A plastic mower wheel has to take 8 N m at peak from a steel cross pin without the pin working its way into the plastic. Design the metal piece between them.

Measured from the wheel's inner floor, the wheel offers a hexagonal socket 19 mm deep and 24.04 mm across flats, opening by half a degree toward its mouth. The axle is 12 mm in diameter and ends at the floor. Its cross pin is 4 mm thick and 24 mm long, centred 16 mm from the floor. The piece slides on over the axle's free end after the pin is in; the wheel follows and is held by a screw. It must come off again by hand after seasons of rain and grass juice. 20,000 a year.

A prism with a bore and a slot on one end is a shape that a press makes in one stroke. At 20,000 a year, sintered stainless saves milling the hexagon and the slot, and it doesn't rust into the wheel.

The hexagon is 24 mm across flats and 18.3 long, leaving 0.2 mm at the floor so that the wheel seats on the axle and not on this piece. Once all of that length bears, 8 N m presses the plastic with about 5 MPa at the corners. The pin alone would give about 18. At first the hexagon bears only near the floor, because it is straight and the socket opens by 0.16 mm a side over that length. If 5 mm bears there, the corners see about 17 MPa. Expect the plastic to give there, and a little play with it, until the load has spread; 0.16 mm is the most that this takes.

The bore is 12.1 mm. The slot opens toward the mower, 4.5 mm deep, so the piece pushes straight on over the pin. Its sides lean 5° to release the punch. At the pin's centre it is about 4.07 mm wide, which leaves little backlash. The pin rests on the slot's floor and keeps the piece from sliding inward.

The part in build123d (millimetres):

```python
"""Drive hub. z runs along the axle, away from the mower, and is 0 at the tyre's outer face; the wheel's inner floor is at HUB_FLOOR.
CROSS_PIN_AT counts from the mower's side wall. TUB_Y and TRACK_Y are the distances of that wall and of the tyre's outer face from the mower's middle."""

import math
from build123d import *

RIB_DRAFT = 0.6
TRACK_Y = 244
HUB_FLOOR = -13
HUB_END = -32
HEX_AF, HEX_FROM, HEX_TO = 24, HUB_END + 0.5, HUB_FLOOR - 0.2  # the metal hub that takes the cross pin's torque into the wheel
AXLE_D = 12
CROSS_PIN_AT = 55
CROSS_PIN_D = 4
TUB_Y = 160


def tan(degrees):
    return math.tan(math.radians(degrees))


def rib(a, b, root, tip, t=2, draft=RIB_DRAFT):
    """A straight rib from a to b, t thick at its tip."""
    a, b, grow = Vector(*a), Vector(*b), 2 * abs(tip - root) * tan(draft)
    with BuildPart() as part:
        for z, more in ((root, grow), (tip, 0)):
            with BuildSketch(Plane((a + b) / 2 + Vector(0, 0, z), x_dir=b - a, z_dir=(0, 0, 1))):
                Rectangle((b - a).length + more, t + more)
        loft(ruled=True)
    return part.part


def hub_slot():
    """The cross pin lies in it; its sides lean 5 degrees, for the punch."""
    floor = CROSS_PIN_AT + TUB_Y - TRACK_Y + CROSS_PIN_D / 2
    return rib((-HEX_AF, 0), (HEX_AF, 0), HEX_FROM - 1, floor, CROSS_PIN_D - 0.28, 5)


with BuildPart() as hub:
    with BuildSketch(Plane.XY.offset(HEX_FROM)):
        RegularPolygon(HEX_AF / 2, 6, major_radius=False)
        Circle(AXLE_D / 2 + 0.05, mode=Mode.SUBTRACT)
    extrude(amount=HEX_TO - HEX_FROM)
    add(hub_slot(), mode=Mode.SUBTRACT)

result = hub.part
```
